At the far end of a belt slide, the belt turns round an idler on an M5 axle. Your part holds that axle on the rail and also has to let the fitter tension the belt.

Measure from the axle. With the belt tight, the rail ends 17 mm away. Its side slot runs level with the axle and takes M5 slot nuts. The axle must be able to move 5 mm toward the rail for threading the belt, and about 4 mm outward as the belt stretches.

A cover leaves 21 mm above and below the axle and 18.5 mm beyond it. The carriage's plate passes 12.5 to 15.5 mm above the axle and should be stopped 56 mm from it.

Belt load is at most 128 N toward the rail, in a plane 10 mm off the rail's side face. We build 400 slides a year, and nobody should need a special tool to set one.

The slot nuts already slide along the rail, so the whole plate can move with them. Round holes are enough, and there is no tensioner to make: the fitter pulls the plate out and tightens two screws. At about 1,200 N clamp each and a friction of 0.15, they hold 360 N against the belt's 128 N.

The plate is 3 mm 6061-T6, laser-cut and anodised, 69 × 38 mm. It reaches 13 mm beyond the axle, so 4.5 mm of outward travel still leaves 1 mm to the cover. The other end lies 56 mm from the axle and stops the carriage.

Two columns of three 5.2 mm holes stand 29 and 49 mm from the axle. The middle row meets the slot, and the rest are spare. Across one column 22.4 mm of metal remains, and bending gives 128 × 11.5 / 33.6 = 44 MPa, low for this alloy.

The part in build123d (millimetres):

```python
"""Idler plate."""

from build123d import *

M5_HOLE = 5.2
PLATE_T, PLATE_R, GRID = 3, 3, 10
IDLER_PLATE_L, IDLER_PLATE_W, IDLER_PLATE_X0 = 69, 38, -56
IDLER_PLATE_COLUMNS = (-49, -29)  # the plate slides along the slot to tension the belt, and these screws clamp it
PLATE_ROWS = (-GRID, 0, GRID)

with BuildPart() as plate:
    with BuildSketch():
        with Locations((IDLER_PLATE_X0 + IDLER_PLATE_L / 2, 0)):
            RectangleRounded(IDLER_PLATE_L, IDLER_PLATE_W, PLATE_R)
    extrude(amount=PLATE_T)
    with Locations((0, 0), *[(x, y) for x in IDLER_PLATE_COLUMNS for y in PLATE_ROWS]):
        Hole(M5_HOLE / 2)

result = plate.part
```
